Across the front of a breaker's spring mechanism goes a plate, 400 a year, that carries the operating parts; y counts from the centre line and z from the floor. It joins two frame plates with M5 threads at y ±115, z 172 and 325, and holds two push-button guides Ø30 at y ±82, z 238, spring pegs Ø4 at (−43.5, 273.5) and (−59.5, 262.5), and a stroke counter, 30 × 24, at (−88, 197) with M3 screws 17 above and below and a lever that goes through at y −105, z 204; indicators behind must be seen at (0, 259) and (77, 299). The first is a drum, Ø36 and 26 wide, on an axis 12 behind the plate, so it turns within its opening and reaches 2 past the plate's front. A charging lever, 20 wide at y −28 and 22 deep, swings on an axis at z 298, 103 behind the plate, ends 116 from that axis, and must be stopped at 12° below and 19° above level, against up to 1400 N.

Everything here is a hole in one plane, so the part is a flat 4 mm S235 plate, laser cut, drilled and tapped, then zinc plated.

The charging lever sets the outline. Its slot runs from z 264.0 to 346.2, so its own ends stop the lever, and no separate stops are needed. The lower end does so at −12°, and the upper one at +19°, where the lever's upper end corner stands within the plate's thickness, at z 298 + 116 sin 19° + 11 cos 19° = 346.2. An end at z 345.1, where the lever's upper edge crosses the plate's back, would stop that corner already at +18.4°, 0.6° short. The main plate ends at z 335, so a tab rises there to z 360.2, to leave 14 mm above the slot. Over the slot's 27 mm width, that strip sees at most 1400 × 27 / 4 / 131 = 72 MPa from the lever's push.

The guides get 30.2 mm holes and the counter an opening of 30.2 × 24.2, with a slot of 8 × 22 beside it for its lever. The indicators show through openings of 32 × 40. The middle one runs into the lever's slot, which does no harm, since the lever meets the slot's end just beside that opening.

CAD program (CadQuery, mm):

```python
"""Button plate."""

from math import cos, radians, tan
import cadquery as cq

wall_t = 4
plate_y, plate_t, plate_front = 110, 10, 278
plate_out = plate_y + plate_t
cam_at = (175, 298)
ratchet_y = -51.5
motor_at = (243, 115)
throw = 5.5
strap_l = 130
strap_offset = 8
hand_lever_y = -28
hand_lever_t = 20
hand_lever_half = 11
hand_lever_l = 116
hand_rest = -12
hand_swing = 31
closing_lock_drop = 8
counter_shaft, counter_arm = (261, 200), 11
button_plate_screws = [(y, z) for y in (-115, 115) for z in (172, 325)]
counter_screws = [(0, -17), (0, 17)]
pawl_peg = 23
button_y = 82
button_z = 238
button_guide_d = 30
position_window = (0, 259)
charge_window = (77, 299)
counter_window = (-88, 197)


def about(centre, spots):
    return [(centre[0] + u, centre[1] + v) for u, v in spots]


counter_pin_at = counter_shaft[0] - counter_arm, counter_shaft[1] + closing_lock_drop / 2
pawl_pegs = [(ratchet_y + s * strap_offset, motor_at[1] + s * throw + strap_l + pawl_peg) for s in (1, -1)]
hand_raised = radians(hand_rest + hand_swing)
hand_stop_zs = [
    cam_at[1] + (plate_front + wall_t - cam_at[0]) * tan(radians(hand_rest)) - hand_lever_half / cos(radians(hand_rest)),  # the lever's lower edge, at the plate's front
    cam_at[1] + (hand_lever_l * tan(hand_raised) + hand_lever_half) * cos(hand_raised),  # its upper end corner, within the plate's thickness
]


def boxes(size, r, *spots):
    return cq.Workplane("YZ").pushPoints(spots).rect(*size).extrude(wall_t).edges("|X").fillet(r)


def oblong(u0, u1, v0, v1, r):
    return boxes((abs(u1 - u0), abs(v1 - v0)), r, ((u0 + u1) / 2, (v0 + v1) / 2))


plate = oblong(-plate_out - 4, plate_out + 4, 162, 335, 4).union(
    oblong(hand_lever_y - 28, hand_lever_y + 28, 320, hand_stop_zs[1] + 14, 6)
)

result = (
    plate
    .cut(oblong(hand_lever_y - hand_lever_t / 2 - 1, hand_lever_y + hand_lever_t / 2 + 6, *hand_stop_zs, 0.5))  # its ends stop the charging lever
    .faces(">X").workplane(origin=(0, 0, 0))
    .pushPoints(button_plate_screws).hole(5.5)
    .pushPoints([(-button_y, button_z), (button_y, button_z)]).hole(button_guide_d + 0.2)
    .pushPoints(pawl_pegs).hole(4)
    .cut(boxes((32, 40), 2, position_window, charge_window))
    .pushPoints([counter_window]).rect(30.2, 24.2).cutThruAll()
    .cut(boxes((8, 22), 1, (counter_window[0] - 17, counter_pin_at[1])))
    .pushPoints(about(counter_window, counter_screws)).hole(3)
)
```
